Fingers must not reach the place where a router's drive pinion meets its rack, and the teeth need oil there. Design one guard for all three drives, 180 a year.

The pinion hangs from a flat metal plate 20 mm thick, which may be tapped. Depths are from that plate's face and widths from the pinion's axis. The teeth are 51 mm across and lie 11 to 31 mm deep. Beyond them come a 24 mm washer and a screw head 14 mm across, down to 38 mm. The rack's tooth tips are 22 mm to one side of the axis, and the rack runs past in both directions. It lies 10 to 32 mm deep, and is 25 mm from tips to back. On the tightest drive, a steel beam passes at 40 mm depth.

Oil comes in a 4 mm tube, along the rack's direction, and must end at the middle of the teeth. Fine dust settles everywhere, and the guard must stay tight for years.

The guard is a block of acetal, which resists oil and does no harm if it brushes a tooth. It is milled in two set-ups, and the oil hole is drilled in a third.

A 62 mm bore clears the teeth by 5.5 mm all round. From 8 mm of depth on, the block ends 18 mm from the axis on the rack's side, so the bore breaks out there and lets the teeth mesh, with 4 mm left to the rack. It is 37 mm deep, 3 mm short of the beam. A 3 mm floor covers the pinion's end face, with a 28 mm hole for the washer and screw head. That leaves 4 mm of floor on the rack's side, and the washer still passes. A 34 mm hole would leave a sliver only 1 mm wide, which could break off beside the teeth.

Between the plate and the rack's near face lies a slot of 10 mm. Left open, it would let a finger slide in over the rack to the teeth, 25 mm away. So the guard's first 8 mm of depth run on as a lip to 40 mm from the axis on the rack's side, bored 62 mm like the rest. That leaves a slot of 2 mm over the rack, and 9 mm of acetal beyond the bore.

A 3.8 mm hole from the side leads the oil tube, 21 mm deep, to the middle of the teeth, and grips it. In a 4.2 mm hole the 4 mm tube would be loose, and could slide out or into the teeth. Pushed 17 mm in, the tube ends 2.5 mm from the teeth.

Acetal creeps under a tight screw. So the two fixing holes are 8.2 mm wide, to take steel sleeves that carry the M5 screws' clamping force straight to the plate. Counterbores 7 mm deep sink the heads. Under each head goes a toothed washer 10 mm across, which overlaps the acetal by 0.9 mm all round and holds the guard on. The 8.5 mm head alone would catch only 0.15 mm of it.

The part in OpenSCAD (millimetres):

```openscad
// Pinion guard, to keep fingers from the nip and lead the oil tube to the teeth.
//
// The pinion's axis is z, and the rack lies toward +y. z = 0 is the plate's other face:
// the guard sits on the plate at z = -20, and depths run from there toward -z.

$fn = 192;
eps = 0.01;

PLATE_T = 20;
PINION_WAY = 62;
OIL_TUBE_HOLE = 3.8;  // grips a tube of 4
PINION_Z = -51;
PINION_W = 20;
PINION_GUARD = [[-45, 45], [-40, 18], [-57, -PLATE_T]];
PINION_GUARD_FLOOR = 3;
PINION_GUARD_SINK = [11, 7];  // diameter, depth
PINION_GUARD_SCREWS = [[-36, -28], [36, -28]];
PINION_GUARD_HOLE = 28;
PINION_GUARD_LIP = [8, 40];  // thickness, and reach from the axis; it keeps fingers from sliding in over the rack
GUARD_SLEEVE_D = 8;  // steel, so that the screws' preload passes by the acetal

PINION_OIL_AT = [PINION_GUARD[0][0], 0, PINION_Z + PINION_W / 2];

low = PINION_GUARD[2][0];
high = PINION_GUARD[2][1];

// A box between two values on each axis.
module block(x, y, z) {
    translate([x[0], y[0], z[0]])
        cube([x[1] - x[0], y[1] - y[0], z[1] - z[0]]);
}

difference() {
    union() {
        block(PINION_GUARD[0], PINION_GUARD[1], PINION_GUARD[2]);
        block(PINION_GUARD[0], [0, PINION_GUARD_LIP[1]], [high - PINION_GUARD_LIP[0], high]);
    }

    translate([0, 0, low + PINION_GUARD_FLOOR])
        cylinder(d = PINION_WAY, h = high - low - PINION_GUARD_FLOOR + eps);
    translate([0, 0, low - eps])
        cylinder(d = PINION_GUARD_HOLE, h = PINION_GUARD_FLOOR + 2 * eps);

    for (p = PINION_GUARD_SCREWS)
        translate([p[0], p[1], low - eps]) {
            cylinder(d = GUARD_SLEEVE_D + 0.2, h = high - low + 2 * eps);
            cylinder(d = PINION_GUARD_SINK[0], h = PINION_GUARD_SINK[1] + eps);
        }

    translate(PINION_OIL_AT - [eps, 0, 0])
        rotate([0, 90, 0])
            cylinder(d = OIL_TUBE_HOLE, h = -PINION_OIL_AT[0] + eps);
}
```
